An indoor 12 kV switch needs a cross-member that ties its side plates together at the top and carries three insulators. Datum: x from the switch's middle, y = 0 at the mounting face with the front negative, z = 0 at the insulators' seating face.

- Insulators hang below at x = −210, 0 and 210, each on two M10 bolts at y = −140 and −106. Each weighs about 6 kg (estimate), centred on y = −287, and must be free to shift 1 mm any way while it is lined up.
- Side plates: inner faces at x = ±321, 3 thick, with slots 24.2 x 3.2 at y = −140 and −45, from z = −0.1 up. Their rear flanges fill y = −3 to 0 outward of x = ±280.
- At x = 105, y = −108 a spring of 43 diameter goes in from above, then a box spanner for its M12 nut. In service its rod rises there to z = 13.
- Above z = 0 the insulators' sheds reach back to y = −201.

Dusty room, occasional condensation. 1,200 a year.

The beam has to span 642 mm and hold three overhanging insulators. Each pulls with 59 N at 164 mm from the middle of its bolts, which is 9.7 N·m, or about 285 N between bolts 34 mm apart. Folded sheet is enough for that: 3 mm S235, laser cut, bent, welded in and powder coated. At 1,200 a year it needs no press tool.

A flat sheet would sag and twist over this span, so the front edge turns up to z = 14 and the back turns down to z = −85. The lip points up to leave the space over the insulators' arms free.

Four tabs, 24 wide, enter the side plates' slots and set the height before welding. The back is notched at both ends, so that it lies between the rear flanges, flush with the mounting face. They stand 560 apart, and if the back filled all that space, a flange bent a few tenths too long would hold its side plate off the beam's end. So each notch reaches 1 mm past its flange, which leaves the back 558 wide.

The bolt holes are 13, which gives an M10 bolt 1.5 mm of shift each way. A 50 mm hatch passes the 43 mm spring and the spanner, and leaves the rising rod free.

CAD program (CadQuery, mm):

```python
"""Top beam. A tray with its lip up and its back down; z = 0 is the face that the insulators hang on."""

import math
import cadquery as cq

SIDES = (-1, 1)


def polar(radius, angle, centre=(0, 0)):
    """(y, z) at a radius and an angle about a shaft."""
    return centre[0] - radius * math.cos(math.radians(angle)), centre[1] + radius * math.sin(math.radians(angle))


SHEET = 3
FRAME_X = 324
FRAME_TOP = 718
INNER_X = FRAME_X - SHEET
HEAD_DEPTH = 182
FLANGE = 44
FLANGE_GAP = 1  # at each end of the back, for a flange bent too long
TRAY_Z, TRAY_WEB_Z, TAB_Y, TAB_WIDTH = 704, 619, (-140, -45), 24
MAIN = (-64, 333)
LEVER_SWING = 57
POLE_PITCH, POLE_Y = 210, -287
POLE_X = (-POLE_PITCH, 0, POLE_PITCH)
BELL_BOLT_Y = (147, 181)
LEVER_OPEN = -LEVER_SWING / 2
UNIT_X = 105
SPRING_HATCH_D = 50
CAGE = polar(50, LEVER_OPEN, MAIN)


def bends(*points):
    """Selector for the long edges through these (y, z) corners."""
    first, second = [cq.selectors.NearestToPointSelector((0, y, z)) for y, z in points]
    return first + second


lip_top = FRAME_TOP - TRAY_Z
back_bottom = TRAY_WEB_Z - TRAY_Z
section = [
    (-HEAD_DEPTH, lip_top),
    (-HEAD_DEPTH, 0),
    (-SHEET, 0),
    (-SHEET, back_bottom),
    (0, back_bottom),
    (0, SHEET),
    (SHEET - HEAD_DEPTH, SHEET),
    (SHEET - HEAD_DEPTH, lip_top),
]
beam = (
    cq.Workplane("YZ")
    .polyline(section)
    .close()
    .extrude(INNER_X, both=True)
    .edges(bends((SHEET - HEAD_DEPTH, SHEET), (-SHEET, 0)))
    .fillet(SHEET)
    .edges(bends((-HEAD_DEPTH, 0), (0, SHEET)))
    .fillet(2 * SHEET)
)

notches = (
    cq.Workplane("XY", origin=(0, 0, back_bottom))
    .pushPoints([(s * (FRAME_X - (FLANGE + FLANGE_GAP) / 2), -5) for s in SIDES])
    .rect(FLANGE + FLANGE_GAP, 10)
    .extrude(SHEET - back_bottom)
)
tabs = (
    cq.Workplane("XY")
    .pushPoints([(s * (FRAME_X - SHEET / 2), y) for s in SIDES for y in TAB_Y])
    .rect(SHEET, TAB_WIDTH)
    .extrude(SHEET)
)
beam = beam.cut(notches).union(tabs)

# with room to line up each insulator
bell_holes = (
    cq.Workplane("XY")
    .pushPoints([(x, POLE_Y + y) for x in POLE_X for y in BELL_BOLT_Y])
    .circle(13 / 2)
    .extrude(SHEET)
)
# for the closing spring and the box spanner on its nut
spring_hatch = cq.Workplane("XY").center(UNIT_X, CAGE[0]).circle(SPRING_HATCH_D / 2).extrude(SHEET)

result = beam.cut(bell_holes).cut(spring_hatch)
```
